This hood keeps hands out between a light curtain and a guarded machine. Distances run up the conveyor from its tail roller's axis, and heights are square to the belt from there. The belt's surface is at 33 and climbs 4°. The side plates are 820 mm over their outer faces, with M5 threads at 1,785 and 2,235, height −8. The plates' top edges are at height 28, and an M4 screw's head stands out of each plate at 2,290, height 4. A bridge ends at 1,741. The machine's plumb front crosses height 268 at 2,318; gaps may be 12 mm. Packs are up to 190 high. Two curtain sticks stand at 1,772, with beams at heights 50 to 230: one inside the hood's left wall, seen up the belt, one outside its right wall. Their M5 threads are at 1,788, heights 60 and 170 inside, 110 and 220 outside. Two 136 mm covers close hand openings at 1,870, height 170; each has four M5 threads on a 122 mm circle, at 45° to the belt. Sensor leads run under the roof. One person lifts the hood off; 20 a year.

One sheet with two bends makes both walls and the roof, without welds. I take 2 mm stainless, laser-cut and folded, 820 mm wide inside and 562 long. It weighs about 12 kg, which one person can lift; 3 mm sheet would make it 18 kg.

The roof's inner face is at 268, which leaves 45 mm over the packs. The rear edge is cut at 4° to the belt's square, so that it stands plumb and leaves about 8 mm to the machine's front. A square cut would leave a wedge-shaped gap. Its lower corner is cut back to 2,275, clear of the screw's head at 2,290; the side plate closes the guard there.

The outer stick looks in through a slit 12 mm wide that covers all its beams. The hand openings are 110 mm, so the covers overlap them by 13 mm all round. The covers' screws go in from inside, so nobody can open them from outside. Four 5 mm holes in the roof take ties for the leads.

Sixteen 5.5 mm holes lie opposite the M5 threads: in each wall two for the side plate, two for the stick and four round the hand opening. Without them the hood couldn't be fastened, nor the sticks and covers to it.

CAD program (CadQuery, mm):

```python
"""Tunnel."""

from math import radians, tan
import cadquery as cq

# x: to the right from the belt's middle, y: up the belt from the tail roller's axis, z: square to the belt
K_RADIUS = 1.5  # inside bend radius over sheet thickness
INFEED_SLOPE = 4
INFEED_HALF = 400
INFEED_SIDE_T = 10
INFEED_OUT = INFEED_HALF + INFEED_SIDE_T
TUNNEL_Y, TUNNEL_TOP, TUNNEL_HOLE = (1748, 2310), 268, (1870, 170)
TUNNEL_HEEL = (2275, 15)
INLET_Y, INLET_BEAMS, BEAM_HOLE = 1772, range(50, 231, 20), 10
INLET_Z, INLET_FIELD = (INLET_BEAMS[0] + INLET_BEAMS[-1]) / 2, INLET_BEAMS[-1] - INLET_BEAMS[0]
ROOF_LEADS_X, ROOF_TIES_Y = (-384, -378, -372), (1950, 2220)  # three leads are tied under the tunnel's roof
SCREW_HOLE, TUNNEL_SCREWS = 5.5, ((1785, 2235), -8)  # for M5; y and z of the screws into the side plates
STICK_SCREWS_Y, STICK_SCREWS_Z = 1788, {-1: (60, 170), 1: (110, 220)}  # the left stick is inside, the right one outside
COVER_CIRCLE = 122  # each cover's four screws lie on it, at 45 degrees to the belt


def pm(half, middle=0):
    return (middle - half, middle + half)


def channel(half, top, r):
    """A block as long as the tunnel, with its two upper edges rounded."""
    return (
        cq.Workplane("XY", origin=(0, TUNNEL_Y[0], -25))
        .box(2 * half, TUNNEL_Y[1] - TUNNEL_Y[0], top + 25, centered=(True, False, False))
        .faces(">Z").edges("|Y").fillet(r)
    )


def make_tunnel():
    """Keeps hands from the opening into the machine. Its rear end is plumb, close to the machine's front, so the only way in is through the light curtain."""
    t = 2
    end, (heel_y, heel_z), eaves = TUNNEL_Y[1], TUNNEL_HEEL, TUNNEL_TOP - 10
    part = channel(INFEED_OUT + t, TUNNEL_TOP + t, K_RADIUS * t + t).cut(
        channel(INFEED_OUT, TUNNEL_TOP, K_RADIUS * t)
    )

    across = cq.Workplane("YZ", origin=(-INFEED_OUT - t, 0, 0))
    width = 2 * (INFEED_OUT + t)
    part = part.cut(across.pushPoints([TUNNEL_HOLE]).circle(110 / 2).extrude(width))
    part = part.cut(
        across.polyline([
            (end, eaves),
            (end - (eaves - heel_z) * tan(radians(INFEED_SLOPE)), heel_z),
            TUNNEL_HEEL,
            (heel_y, -25),
            (end, -25),
        ]).close().extrude(width)
    )

    part = part.cut(
        cq.Workplane("YZ", origin=(INFEED_OUT, 0, 0))
        .center(INLET_Y, INLET_Z)
        .slot2D(INLET_FIELD + BEAM_HOLE + 2, BEAM_HOLE + 2, 90)
        .extrude(t)
    )
    part = part.cut(
        cq.Workplane("XY", origin=(0, 0, TUNNEL_TOP))
        .pushPoints([(x, y) for x in pm(12, ROOF_LEADS_X[1]) for y in ROOF_TIES_Y])
        .circle(5 / 2)
        .extrude(t)
    )

    cover_y, cover_z = [pm(COVER_CIRCLE / 8**0.5, middle) for middle in TUNNEL_HOLE]
    for side, stick_z in STICK_SCREWS_Z.items():  # through each wall: side plate, stick and cover
        screws = [(y, TUNNEL_SCREWS[1]) for y in TUNNEL_SCREWS[0]]
        screws += [(STICK_SCREWS_Y, z) for z in stick_z]
        screws += [(y, z) for y in cover_y for z in cover_z]
        part = part.cut(
            cq.Workplane("YZ", origin=(side * INFEED_OUT, 0, 0))
            .pushPoints(screws)
            .circle(SCREW_HOLE / 2)
            .extrude(side * t)
        )
    return part


result = make_tunnel()
```
